Output shaft of a 5,000 rpm servo motor. Positions count from the mounting face, positive outward.

- Coupling or pulley: plain 19 mm k6 end to +40, M6 thread 16 mm deep, and a lasting mark for electrical zero.
- A seal may rub on 20 mm diameter from -4.3 to +2.7.
- Front bearing: 20 mm bore, -24 to -9, located both ways; shoulder below 30.4 mm.
- Rotor core: 26.0 mm bore, 43 mm outside, -118.1 to -34.1, pushed on from the rear.
- Rear bearing: 15 mm bore, -139 to -128; shoulder below 21.4 mm.
- Encoder: 10 mm blind bore, its floor at -153, held by a central M4 screw.
- Loads: 600 N radial at +21; 19.8 Nm peak.
- 6,000 a year.

Diameters fall from a 30 mm collar toward both ends, so every piece slides on from its own side. I turn the shaft in C45 and grind the seats, hardened where the seal may rub.

Bending at the front bearing is 600 N x 37.9 mm = 22.7 Nm. In the 19.4 mm grinding relief under the bearing that is 32 MPa, and the 19 mm circlip groove in front of it sees 27 MPa; both are low for C45.

The core seat is 26.035 mm. This shrink fit gives about 88 MPa of pressure and, at a friction of 0.1, a grip of some 750 Nm, so no key is needed. The collar stops the core at -34.1.

A 27 mm shoulder and a circlip groove 1.3 mm wide hold the front bearing both ways. The rear one meets a 20 mm shoulder. The tail is 9.97 mm, a sliding fit for the encoder. Both ends have threaded centres, which also carry the shaft for grinding. A 2 mm dimple at +34 marks electrical zero.

The model, in build123d:

```python
"""Shaft."""

from functools import cache
from math import radians, tan
from build123d import *

PILOT_H = 2.7
FRONT_BEARING, FRONT_BEARING_Z = (20, 52, 15, 30.4), -24  # 6304, locked both ways
REAR_BEARING, REAR_BEARING_Z = (15, 35, 11, 21.4), -139  # 6202, floating
SHAFT_CLIP_GROOVE = 19
SHAFT_CLIP_W = 1.3
SHAFT_D, SHAFT_END, END_THREAD, END_THREAD_L, CENTRE_D = 19, 40, 6, 16, 9.6  # IEC 60072 shaft end 19 k6 x 40
K_FIT = 0.012
CORE_FIT = 0.035
SLIP_FIT = 0.03
CORE_SEAT, COLLAR_D, COLLAR_L, FRONT_STEP_D, REAR_STEP_D = 26, 30, 4, 27, 20
TAIL_D, TAIL_FROM, TAIL_Z, TAIL_THREAD, TAIL_THREAD_L, TAIL_CENTRE_D = 10, -141, -153, 4, 11, 6
RELIEF_W, RELIEF_DEPTH, RELIEF_ROUND = 2, 0.3, 0.6  # run-out for the grinding wheel
DIMPLE_D, DIMPLE_Z = 2, 34  # marks electrical zero
STACK, STACK_Z = 76.2, -38
MAGNET_RINGS = 3
MAGNET_GAP = 0.2  # at both ends of each magnet, for its tolerance and its glue
BALANCE_T = 3
CORE_EDGE = 0.5
CORE_LAND = STACK + (MAGNET_RINGS + 1) * MAGNET_GAP
CORE_L, ROTOR_Z = CORE_LAND + 2 * (BALANCE_T + CORE_EDGE), STACK_Z - STACK / 2
DOWN = (Align.CENTER, Align.CENTER, Align.MAX)


def outline(points, plane=Plane.XY):
    """A sketch through corners (x, y) or (x, y, radius)."""
    with BuildSketch(plane) as sketch:
        Polygon(*[p[:2] for p in points], align=None)
        for p in points:
            if len(p) > 2:
                fillet(sketch.vertices().sort_by_distance((p[0], p[1], 0))[0], p[2])
    return sketch.sketch


def half_section(points):
    """A sketch of corners (r, z) to revolve about z."""
    return outline(points, Plane.XZ)


def groove_section(root, z0, z1, out):
    return half_section([(root, z0), (root + out, z0), (root + out, z1), (root, z1)])


BEARING_FACE = FRONT_BEARING_Z + FRONT_BEARING[2]
END_R, FRONT_R, CORE_R, REAR_R, TAIL_R = (SHAFT_D + K_FIT) / 2, (FRONT_BEARING[0] + K_FIT) / 2, (CORE_SEAT + CORE_FIT) / 2, (REAR_BEARING[0] + K_FIT) / 2, (TAIL_D - SLIP_FIT) / 2
COLLAR_Z, CORE_END, REAR_SHOULDER = ROTOR_Z + CORE_L / 2, ROTOR_Z - CORE_L / 2 - 2, REAR_BEARING_Z + REAR_BEARING[2]
SHAFT_FRONT = [(END_R - 1, SHAFT_END), (END_R, SHAFT_END - 1), (END_R, PILOT_H + 0.5), (FRONT_R, PILOT_H), (FRONT_R, FRONT_BEARING_Z), (FRONT_STEP_D / 2 - 0.3, FRONT_BEARING_Z), (FRONT_STEP_D / 2, FRONT_BEARING_Z - 0.3),
               (FRONT_STEP_D / 2, COLLAR_Z + COLLAR_L + 2), (COLLAR_D / 2, COLLAR_Z + COLLAR_L), (COLLAR_D / 2, COLLAR_Z)]
SHAFT_REAR = [(TAIL_R - 0.5, TAIL_Z), (TAIL_R, TAIL_Z + 0.5), (TAIL_R, TAIL_FROM), (REAR_R - 0.5, TAIL_FROM), (REAR_R, TAIL_FROM + 1), (REAR_R, REAR_SHOULDER), (REAR_STEP_D / 2 - 0.3, REAR_SHOULDER),
              (REAR_STEP_D / 2, REAR_SHOULDER + 0.3), (REAR_STEP_D / 2, CORE_END, 1), (CORE_R - 0.5, CORE_END), (CORE_R, CORE_END + 1.5), (CORE_R, COLLAR_Z)]
SHAFT_GROOVE = (SHAFT_CLIP_GROOVE / 2, BEARING_FACE, BEARING_FACE + SHAFT_CLIP_W)
FRONT_RELIEF = (FRONT_R - RELIEF_DEPTH, FRONT_BEARING_Z, FRONT_BEARING_Z + RELIEF_W)
REAR_RELIEFS = [(TAIL_R - RELIEF_DEPTH, TAIL_FROM - RELIEF_W, TAIL_FROM), (REAR_R - RELIEF_DEPTH, REAR_SHOULDER - RELIEF_W, REAR_SHOULDER), (CORE_R - RELIEF_DEPTH, COLLAR_Z - RELIEF_W, COLLAR_Z)]


def tap_drill(thread):
    """Core drill, and how much deeper than the thread it goes at full diameter."""
    pitch = {3: 0.5, 4: 0.7, 6: 1}[thread]
    return thread - pitch, 3 * pitch


@cache
def tapped_hole(thread, depth):
    """A blind tapped hole from z = 0 downward, with the drill's point and a countersunk mouth."""
    core, more = tap_drill(thread)
    with BuildPart() as hole:
        revolve(half_section([(0, 0), (thread / 2 + 0.2, 0), (thread / 2, -0.2), (thread / 2, -depth), (core / 2, -depth), (core / 2, -depth - more), (0, -depth - more - core / 2 * tan(radians(20)))]), Axis.Z)
    return hole.part


def from_below(places, z):
    return [Location((x, y, z), (180, 0, 0)) for x, y in places]


with BuildPart() as shaft:
    revolve(half_section([(0, SHAFT_END)] + SHAFT_FRONT + SHAFT_REAR[::-1] + [(0, TAIL_Z)]), Axis.Z)
    revolve(groove_section(*SHAFT_GROOVE, 1), Axis.Z, mode=Mode.SUBTRACT)
    for root, z0, z1 in [FRONT_RELIEF, *REAR_RELIEFS]:
        revolve(half_section([(root, z0, RELIEF_ROUND), (root + 1, z0), (root + 1, z1), (root, z1, RELIEF_ROUND)]), Axis.Z, mode=Mode.SUBTRACT)
    # tapped centre holes after DIN 332-D, without its clearance step
    for place, thread, depth, centre in ((Pos(Z=SHAFT_END), END_THREAD, END_THREAD_L, CENTRE_D), (from_below([(0, 0)], TAIL_Z)[0], TAIL_THREAD, TAIL_THREAD_L, TAIL_CENTRE_D)):
        with Locations(place):
            add(tapped_hole(thread, depth), mode=Mode.SUBTRACT)
            Cone(0, centre / 2, centre / 2 / tan(radians(30)), align=DOWN, mode=Mode.SUBTRACT)
    with Locations(Location((0, -END_R, DIMPLE_Z), (90, 0, 0))):
        Cone(0, DIMPLE_D / 2, DIMPLE_D / 2, align=DOWN, mode=Mode.SUBTRACT)

result = shaft.part
```
